- Two of these close the bottom of an 80 °C oven round a gauge's inlet tube, and hang oven and housing on that tube. They must go on from the side: a capsule and a nut already sit on its ends.
- Datum: the underside of a 13.8 mm collar on the 12.7 mm tube. The capsule starts 1 mm above and must not be touched.
- Oven can: 65 mm outside, 60 mm bore, its foot 7.5 mm below the datum.
- Lid: two M3 screws from above, opposite each other on a 27 mm radius, tips 8.4 mm below the datum.
- Plastic base: pillars bear 9 mm below the datum, its plate starts at 14 mm. Four M3 screws on the same radius, 54° either side of the lid screws' line, end 2.3 mm below the datum.
- Load: 150 N sideways, 98.8 mm above the datum.
- 3,000 a year.

The tube may only be gripped, so grip length and screw force decide the shape. A hub 31 mm across runs 4 mm below the 9 mm floor and makes the grip 13 mm long. Two M4 screws, one from each side, pull the halves together with an estimated 4.7 kN, or 4,700 / (12.7 x 13) = 28 MPa on the tube. A 0.6 mm slit keeps the halves from meeting first.

The push gives 150 N x 105.3 mm = 15.8 N m at the middle of the grip. The clamp is estimated to hold about 15, which is 0.8 too little. Before the part is made, the pull must go up to 6 kN: 3 kN from each M4 screw, in steel of class 8.8. That should hold about 15 x 6 / 4.7 = 19 N m and puts 36 MPa on the tube. It still has to be tested, at 80 °C.

Each half has one clear and one threaded hole, so one part serves both sides. The screw's head sits in a notch milled from below, which leaves a 2.2 mm roof to keep the oven shut.

A 59.6 mm step centres the can, which stands on a 1.5 mm rim. Three M3 threads take lid and base screws.

It is milled from 6061-T6, which carries heat well and holds threads; the notch has 3.1 mm corners for the cutter.

CAD program (FreeCAD, mm):

```python
"""Oven floor half. Two of these are drawn together on the inlet tube and carry oven and housing; the capsule stands free of both.
Zero is the underside of the floor, 9 mm below the brief's datum; z points up."""

from math import cos, radians, sin

import FreeCAD as App
import Part
from FreeCAD import Vector

M3 = 3
M4, M4_CORE, M4_CLEAR = 4, 3.3, 4.5
TUBE_D = 12.7
FLOOR_T = 9
FLOOR_RIM = 1.5
FLOOR_SLIT = 0.6
HUB_D, HUB_H = 31, 4
CAN_SPIGOT_D = 59.6
END_D = 64.6
CLAMP_X, CLAMP_H, CLAMP_SEAT, CLAMP_THREAD, CLAMP_DRILL = 10.5, (FLOOR_T - HUB_H) / 2, 7, 10.5, 13
NOTCH_W, NOTCH_R, NOTCH_TOP = 14, 3.1, CLAMP_H + 4.3
BOLT_R, BOLT_ANGLE = 27, 54
BASE_SCREWS = [(i * BOLT_R * cos(radians(BOLT_ANGLE)), j * BOLT_R * sin(radians(BOLT_ANGLE))) for i in (1, -1) for j in (1, -1)]
TIE_SCREWS, TIE_LEAD_IN = [(BOLT_R, 0), (-BOLT_R, 0)], 4.4
FLOOR_TAPS = [(y, x) for x, y in BASE_SCREWS + TIE_SCREWS if x > 0]  # a floor half is fitted a quarter turn round

Y = Vector(0, 1, 0)
Z = Vector(0, 0, 1)


def section(*corners):
    """Half section of a round piece, from (diameter, height) corners."""
    points = [Vector(d / 2, 0, z) for d, z in corners]
    return Part.Face(Part.makePolygon(points + points[:1]))


half = section(
    (TUBE_D, -HUB_H), (HUB_D, -HUB_H), (HUB_D, 0), (END_D, 0), (END_D, FLOOR_RIM),
    (CAN_SPIGOT_D, FLOOR_RIM), (CAN_SPIGOT_D, FLOOR_T), (TUBE_D, FLOOR_T),
).revolve(Vector(0, 0, 0), Z, 360)
half = half.common(Part.makeBox(2 * END_D, END_D, 2 * END_D, Vector(-END_D, FLOOR_SLIT / 2, -END_D)))

# room for the clamp screw's head
notch = Part.makeBox(NOTCH_W, END_D / 2, HUB_H + NOTCH_TOP, Vector(CLAMP_X - NOTCH_W / 2, CLAMP_SEAT, -HUB_H))
notch = notch.makeFillet(NOTCH_R, [e for e in notch.Edges if e.BoundBox.ZLength > 1])
half = half.cut(notch)

for x, y in FLOOR_TAPS:
    half = half.cut(Part.makeCylinder(M3 / 2, FLOOR_T + 2 * HUB_H, Vector(x, y, -HUB_H)))
half = half.cut(Part.makeCone(TIE_LEAD_IN / 2, M3 / 2, (TIE_LEAD_IN - M3) / 2, Vector(0, BOLT_R, FLOOR_T), -Z))

for x, d, depth in (
    (CLAMP_X, M4_CLEAR, CLAMP_SEAT),
    (-CLAMP_X, M4, CLAMP_THREAD),
    (-CLAMP_X, M4_CORE, CLAMP_DRILL),
):
    half = half.cut(Part.makeCylinder(d / 2, depth, Vector(x, FLOOR_SLIT / 2, CLAMP_H), Y))

result = half.removeSplitter()
Part.show(result)
```
